The lamp of a bench instrument is dimmed by a fingertip at the side of its housing. This part turns the dimmer's shaft.

Datum: the shaft's axis, with z = 0 where its flat begins.

- Shaft: 6 mm, upright, with a flat 1.5 mm from the axis from z = 0 to its end at 7.5.
- Dimmer body: its top is at z = -2.7.
- Housing wall: outer face 15.7 mm from the axis at the wheel's height, 2.5 mm thick. Its window is 28 mm long and runs from z = -1.3 to 6.8.
- Turn: 300°, at 6 N mm. The dimmer has its own end stops.
- It must stay on the shaft without a screw and be felt without looking.
- Indoor use, 5 to 40 °C; 20,000 a year.

A wheel of 36 mm reaches 18 mm from the axis, so 2.3 mm stands out of the wall for the fingertip. It needs only 6/18 = 0.3 N there. Where it passes the wall's inner face it is 24.5 mm wide, which the 28 mm window clears. At 5.5 mm high it has 1.3 mm free above and below.

It is moulded in ABS. The underside is hollowed to leave a 2 mm web, a rim of about 2.5 mm and a 10 mm hub. The hub is 2 mm thick round the bore but 3.5 mm behind its flat. It may sink a little there, out of sight inside the housing. All of it, including the 36 grip flutes, pulls straight along the axis with 1 to 2° of draft on the main walls.

The bore is D-shaped: 6.1 mm, with its flat 1.5 mm from the axis and two ribs, 0.2 mm high with a 60° point, along its round side, 45° to either side of the point opposite the flat. The flat carries the torque and the ribs hold the wheel on. A plain bore of 5.92 mm, 0.08 mm under the shaft, is too tight for a closed hub: it presses on the shaft with about 10 MPa, which keeps the ABS stretched at some 20 MPa. Over 96 mm² and at a friction of 0.2 it takes about 190 N to push on, all of it through the dimmer, and small dimmers are commonly rated for 100 N at most. The ribs overlap the shaft by only 0.15 mm, so a scatter of 0.1 mm in shaft and bore still leaves them a grip. They crush as the wheel goes on, at some 80 MPa over 1 mm² each, and hold the shaft against the flat. With the friction on the flat, that takes about 55 N to push on.

CAD program (FreeCAD, mm):

```python
"""Thumbwheel."""

import FreeCAD as App
import Part
from FreeCAD import Vector
from math import cos, pi, radians, sin, tan

SHELL = 2
WHEEL_D = 36
WHEEL_H = 5.5


def rod(d, start, end, at=(0, 0), draft=0):
    """A cylinder along z, or a cone that narrows from start by draft."""
    height = abs(end - start)
    base = Vector(at[0], at[1], start)
    axis = Vector(0, 0, 1 if end > start else -1)
    if not draft:
        return Part.makeCylinder(d / 2, height, base, axis)
    return Part.makeCone(d / 2, d / 2 - height * tan(radians(draft)), height, base, axis)


def flute(d, count, width, start, end, draft=1):
    """Grip flutes round a knob; they widen from start."""
    r = d / 2 + width / 5
    angles = [(2 * i + 1) * pi / count for i in range(count)]
    return [rod(width, start, end, (r * cos(a), r * sin(a)), -draft) for a in angles]


def crush_rib(d, height, angle):
    """A rib with a 60 degree point along a bore; its root lies in the wall."""
    tip, root = d / 2 - height, d / 2 + height
    half = (root - tip) * tan(radians(30))
    corners = [Vector(tip, 0, 0), Vector(root, -half, 0), Vector(root, half, 0)]
    rib = Part.Face(Part.makePolygon(corners + corners[:1])).extrude(Vector(0, 0, WHEEL_H))
    rib.rotate(Vector(0, 0, 0), Vector(0, 0, 1), angle)
    return rib


part = rod(WHEEL_D, 0, WHEEL_H, draft=1)
part = part.cut(flute(WHEEL_D, 36, 2, 0, WHEEL_H))
part = part.cut(rod(WHEEL_D - 5, 0, WHEEL_H - SHELL, draft=2))
part = part.fuse(rod(10, WHEEL_H - 1, 0, draft=1)).removeSplitter()
flat = Part.makeBox(8, 4 - 1.5, WHEEL_H, Vector(-4, 1.5, 0))
ribs = [crush_rib(6.1, 0.2, angle) for angle in (-135, -45)]  # they press the shaft against the flat
part = part.cut(rod(6.1, 0, WHEEL_H).cut([flat, *ribs]))  # 6 mm D shaft

result = part.removeSplitter()
Part.show(result)
```
